A 24 kg battery in a steel case, 330 mm long, slides by hand into a robot on two rails, one under each long edge, and must meet a plug that floats only 1.5 mm sideways. Take as datum the middle of the rail's screw line on the steel tray. The tray has M4 threads at 57 and 170 mm each way along that line, and its edge is 19 mm outboard. The battery's underside runs 6 mm above the tray and its side 11 mm outboard of the line. Its M6 holding screw passes down on the line, 133 mm toward the door. The door end of the tray is 205 mm from the datum. Each rail carries about 118 N; it runs dry, indoors. 600 rails a year, for left and right.

Acetal slides dry on a steel case, so the rail needs no grease or rollers. It is routed from plate in one set-up, with every feature cut from above.

The running face is 6 mm thick and the rail 410 mm long, so it reaches the door and takes the battery as soon as it enters. Over the last 20 mm the face drops 5 mm, a ramp for the battery's front edge.

A lip 14 mm high guides the side. Its face is 12 mm from the screw line, which leaves the battery 1 mm, inside the plug's 1.5 mm float. The lip's ends flare by 5 mm over 20 mm.

Four M4 countersunk heads lie 0.5 mm below the running face. Both ends are alike, including a 6.6 mm hole at 133 mm each way for the holding screw, so one piece turned round serves both sides.

The model, in CadQuery:

```python
"""Battery rail. About its middle, on the line of its screws; the lip is at +x. Both ends are alike, so one piece serves both sides."""

import cadquery as cq

BATTERY_Z = (102, 270)
TRAY_X = 143
TRAY_Y = (76, 490)
TRAY_Z = 96
SLIDE_W, SLIDE_LIP, SLIDE_L, SLIDE_SCREWS, SLIDE_SCREW_X = 30, (7, 14), 410, (-170, -57, 57, 170), 124
SLIDE_Y, SLIDE_SINK, SLIDE_RAMP, SLIDE_FLARE = TRAY_Y[1] - SLIDE_L / 2, 10, (20, 5), (20, 5)
BATTERY_SCREW = (SLIDE_SCREW_X, 418)
SIDES = (1, -1)
CLEAR = {3: 3.4, 4: 4.5, 5: 5.5, 6: 6.6, 8: 9}  # clearance holes, ISO 273 medium

SLIDE_T = BATTERY_Z[0] - TRAY_Z

outer, half = TRAY_X - SLIDE_SCREW_X, SLIDE_L / 2
(run, rise), (flare, spread), inner = SLIDE_RAMP, SLIDE_FLARE, outer - SLIDE_LIP[0]
end = half - run - 10

lip = (
    cq.Workplane("XY")
    .polyline([(outer, end), (inner + spread, end), (inner, end - flare), (inner, flare - end), (inner + spread, -end), (outer, -end)])
    .close()
    .extrude(SLIDE_LIP[1])
)

rail = (
    cq.Workplane("YZ")
    .workplane(offset=outer)
    .polyline([(half, 0), (half, SLIDE_T - rise), (half - run, SLIDE_T), (run - half, SLIDE_T), (-half, SLIDE_T - rise), (-half, 0)])
    .close()
    .extrude(-SLIDE_W)
    .union(lip)
    .copyWorkplane(cq.Workplane("XY", origin=(0, 0, SLIDE_T)))
    .pushPoints([(0, s * (BATTERY_SCREW[1] - SLIDE_Y)) for s in SIDES])
    .hole(CLEAR[6])
    .pushPoints([(0, y) for y in SLIDE_SCREWS])
    .cskHole(CLEAR[4], SLIDE_SINK, 90)  # ISO 10642 M4, sunk 0.5
)

result = rail
```
